A crank roller has to move a cold head's displacers up and down by 20 mm. Design the yoke between them. It works in helium without oil, at 72 rpm for 8,000 hours; 300 a year.

Origin on the yoke, at the roller's mid-plane and height, on the drive rod's axis:

- Roller: Ø16 × 5 mm, travels 10 mm to each side and pushes with 130 N, up and down.
- Drive rod: seats 25 mm above, with an M6 × 1 stud 11 mm long that begins with a Ø7 × 3 mm pilot.
- Guide pin: Ø6, its upper end 12 mm below, in line with the rod. Its bush comes within 23 mm of the origin at the bottom of the stroke.
- Crank: its face is 7 mm in front.
- Steady: a fixed ring, Ø40 to Ø52, centred on the crank's axis, 5.3 mm behind. The yoke leans on it and so cannot swivel about the rod.

Wear decides this part. The roller presses on a flat track with 130 N over 5 mm, a contact stress of 0.418 × √(26 × 206,000 / 8) = 342 MPa, some 35 million times and without oil. The yoke is therefore milled from 31CrMoV9, nitrided, and its tracks are ground.

The slot is 16.05 mm high, so the roller has 0.05 mm of play, and 38 mm long, 1 mm more than the roller needs at each end.

The holes for rod and guide pin are blind and stop 3 mm from the slot, which keeps both tracks unbroken. Their seats are ground in line after nitriding; otherwise rod and pin would bind in their bushes.

The yoke is 10 mm thick, 0.3 mm from the steady and 2 mm from the crank. It is 58 mm wide, to reach past the Ø52 ring, and 24 mm high at its ends, so it covers the ring's sides throughout the 20 mm stroke. The foot, 20 mm down, clears the bush by 3 mm.

The model, in CadQuery:

```python
"""Yoke. The holes for rod and guide pin are blind, so that both tracks are whole."""

import cadquery as cq

PLAY = 0.05  # the roller's, in the height of the slot
TIGHT = 0.04
ROLLER_D = 16
YOKE_L, YOKE_END, YOKE_NECK, YOKE_TOP, YOKE_FOOT, YOKE_T, YOKE_SLOT = 58, 24, 14, 25, 20, 10, 38
ROD_PILOT = 7
ROD_PILOT_L = 3
STUD_D = 6
STUD_TAP = 12.5
STUD_HOLE = 14
GUIDE_D = 6
GUIDE_HOLE = 9


def yoke_outline():
    right = [(YOKE_NECK / 2, -YOKE_FOOT), (YOKE_L / 2, -YOKE_END / 2), (YOKE_L / 2, YOKE_END / 2), (YOKE_NECK / 2, YOKE_TOP)]
    return right + [(-x, y) for x, y in reversed(right)]


part = (
    cq.Workplane("XY")
    .polyline(yoke_outline())
    .close()
    .extrude(YOKE_T / 2, both=True)
    .edges("|Z")
    .fillet(6)
)
part = part.cut(cq.Workplane("XY").slot2D(YOKE_SLOT, ROLLER_D + PLAY).extrude(YOKE_T, both=True))

for d, depth in (ROD_PILOT, ROD_PILOT_L + 1), (STUD_D, STUD_TAP), (STUD_D - 1, STUD_HOLE):
    part = part.cut(cq.Workplane("XZ", origin=(0, YOKE_TOP, 0)).circle(d / 2).extrude(depth))
part = part.cut(
    cq.Workplane("ZX", origin=(0, -YOKE_FOOT, 0)).circle((GUIDE_D - TIGHT / 2) / 2).extrude(GUIDE_HOLE)
)

result = part
```
